Cables pass from a control console down through the steel deck of a machine tool into its electrical compartment. I need a barrier round that hole, so that coolant or scale lying on the deck can't run down it.

- The deck is 12 mm steel plate, and the hole is 40 mm across. Its rubber grommet has a flange of 48 mm that lies on the deck.
- The console's floor rests on the deck and has an opening of 68 mm, concentric with the hole. The console is lowered over the barrier after the deck has been painted.
- Expect splashes and a film a few millimetres deep, not a standing bath.
- Two cables and a bundle of wires rise through the hole and bend away above it.
- No load beyond a knock during assembly.

We build 400 machines a year, with one barrier each.

The barrier has to be tight against the deck and fit between a 48 mm grommet flange and a 68 mm opening. A plain ring does that, so I saw it from S235 tube, which welds to the deck without trouble. A bent strip would add a seam that could leak.

The tube is 60 mm outside with a 2 mm wall. Its 56 mm bore leaves 4 mm all round the grommet's flange, and there are 4 mm outside it to the console's floor, so the console drops over without careful aiming.

It stands 15 mm high. That is several times the depth of a film on the deck, yet low enough for the cables to bend over the rim inside the console. The saw leaves that rim with sharp edges, which can chafe through the cables' insulation, so both edges of the upper end are rounded to 0.5 mm before the ring is welded on. The weld runs all the way round, because a tacked ring would let the film through underneath.

The part in CadQuery (millimetres):

```python
"""Upstand. Welded tight round the console's cable hole, it keeps what lies on the deck out of the compartment."""

import cadquery as cq

SHEET = 2
UPSTAND_D = 60
UPSTAND_H = 15
RIM_R = 0.5  # both edges of the upper end, over which the cables bend

result = (
    cq.Workplane("XY")
    .circle(UPSTAND_D / 2)
    .circle(UPSTAND_D / 2 - SHEET)
    .extrude(UPSTAND_H)
    .faces(">Z")
    .edges()
    .fillet(RIM_R)
)
```
